Inside the nose of a ceiling vehicle, controllers and circuit boards need a common carrier that keeps vibration away from them. It rests on four rubber mounts with M4 threads, 420 mm apart across the vehicle and 100 mm apart along it, which hold it 15 mm above the deck. The units weigh about 1 kg together. Their M4 screws stand in two rows, 40 mm either side of the centreline, always at multiples of 20 mm from the middle and out to 200 mm. Two different sets of units must fit the same carrier. Screws and studs project 5 to 8 mm below a unit's foot. The vehicle can stop at 0.8 g. 120 are needed a year.

Two sets of units on one carrier call for a grid rather than individual holes. Each row has 21 tapped M4 holes at 20 mm pitch, so either set screws down without nuts, which nobody could reach in the 15 mm below.

The tray is a flat 5052 sheet, 440 × 120 mm, laser-cut and then tapped. At 4 mm thick it gives an M4 thread nearly six turns, ample for about 1 kg at 0.8 g. It needs no bends.

Four clearance holes of 4.5 mm take the mounts' screws, 10 mm in from the edges. Four windows of 85 × 50 mm lighten the middle. They stop 13 mm short of the threaded holes and leave 20 mm ribs between them, so both rows stay tied together.

The model, in FreeCAD:

```python
"""Tray."""

import FreeCAD as App
import Part
from FreeCAD import Vector

CLEAR = {3: 3.4, 4: 4.5, 5: 5.5, 6: 6.6, 8: 9, 10: 11, 12: 13.5}  # ISO 273 clearance holes
TRAY_L = 440
TRAY_W = 120
TRAY_T = 4
TRAY_MOUNTS = [(x, y) for x in (-210, 210) for y in (-50, 50)]
TRAY_ROW, TRAY_PITCH, TRAY_HOLES = 40, 20, 21


def rounded_plate(length, width, radius, x=0):
    """Plate centred on (x, 0), with rounded upright edges."""
    box = Part.makeBox(length, width, TRAY_T, Vector(x - length / 2, -width / 2, 0))
    upright = [e for e in box.Edges if e.BoundBox.ZLength > TRAY_T / 2]
    return box.makeFillet(radius, upright)


tray = rounded_plate(TRAY_L, TRAY_W, 6)

cuts = [rounded_plate(85, 50, 10, (i - 1.5) * 105) for i in range(4)]
for i in range(TRAY_HOLES):
    x = (i - (TRAY_HOLES - 1) / 2) * TRAY_PITCH
    for y in (-TRAY_ROW, TRAY_ROW):
        cuts.append(Part.makeCylinder(2, TRAY_T, Vector(x, y, 0)))
for x, y in TRAY_MOUNTS:
    cuts.append(Part.makeCylinder(CLEAR[4] / 2, TRAY_T, Vector(x, y, 0)))

result = tray.cut(cuts)
Part.show(result)
```
